The rotor of a robot's joint motor needs a shaft: 1.9 N m at peak, up to 6500 rpm. Take the rear face of the front bearing as zero and count rearward.

- Two ball bearings, 8 × 16 × 5 mm, lie at −5 to 0 and 8.5 to 13.5. Their inner rings end at 10.6 mm diameter.
- A magnet ring with a 30 mm bore lies at −1 to 10. Fixed bosses of 19 mm diameter hold the bearings and reach in under both its ends.
- An encoder ring with an 8 mm bore lies at 13.8 to 15.8.
- The sun gear enters from the front with a 5 mm hexagonal shank, 5 mm long.
- A 2 mm rod stands still relative to the gearbox's output and passes right through the middle.

It runs in a closed, greased drive. 240 a year.

Everything here must run true to the two journals, so turning is the natural process. I use 7075-T6, which keeps the rotor light.

The shaft is 21.3 mm long. Both journals are 8.006 mm, a light press in the bearings, and the rear one runs on to carry the encoder ring. Collars of 10.4 mm touch only the inner rings.

Between them a disc of 29.95 mm carries the magnet ring, which is bonded on. The disc is only 7.5 mm wide, so the bearings' bosses can reach in under the magnets and the motor stays short. Between its chamfers the bond sees 127 N over 650 mm², under 0.2 MPa.

A 4.8 mm hole runs right through and is broached to a 5 mm hexagon. It drives the sun gear and leaves the rod free. At the hexagon's corners the journal still has 1.1 mm of wall, and 1.9 N m puts about 26 MPa of shear on it.

The model, in OpenSCAD:

```openscad
// Large rotor shaft. The front bearing's rear face, the brief's zero, lies at z = -34; rearward is -z.

$fn = 96;

lead_in = 0.4;
bearing_fit = 0.006; // k5 under a ball bearing
bond = 0.05; // comes off a glued seat
bearing_bore = 8; // 688, ISO 15

// The motor's output face lies at z = 0 and all depths count back from there.
race_width = 5;
rings = 2; // such bearings side by side
race_start = 3;
set_back = 0; // of the reducer behind them
faces = [5, 6]; // gear widths of the first and the output stage
stack = 11;
yoke = 30; // magnet ring's bore
sunk = 1.5; // the rotor's rear bearing, into the stack

sun_shank = 5;
carrier_plate = 3;
stage_gap = 1;

race_end = race_start + rings * race_width;
gear_start = race_end + set_back;
gear_end = gear_start + carrier_plate + faces[0] + faces[1] + stage_gap;
stack_start = gear_end + 5;
stack_end = stack_start + stack;
rear_bearing = stack_end - sunk;
shaft_end = rear_bearing + 7.3;

journal = bearing_bore + bearing_fit;
collar = 10.4;
front = gear_end + 1;
eps = 1;

module hexagon(flats) {
    circle(r = flats / sqrt(3), $fn = 6);
}

// A cylinder from z = start up to z = end, with chamfers at its lower and upper rims
module turned(d, start, end, lower = 0, upper = 0) {
    r = d / 2;
    polygon([
        [0, start], [r - lower, start], [r, start + lower],
        [r, end - upper], [r - upper, end], [0, end]
    ]);
}

module rotor_shaft_section() {
    turned(journal, -shaft_end, 0.5 - front, lead_in, lead_in);
    turned(collar, -rear_bearing, -front - 5);
    turned(yoke - bond, 0.5 - rear_bearing, -front - 5.5, 0.3, 0.3);
}

difference() {
    rotate_extrude() rotor_shaft_section();
    translate([0, 0, -shaft_end - eps])
        linear_extrude(shaft_end - front + 0.5 + 2 * eps) hexagon(sun_shank);
}
```
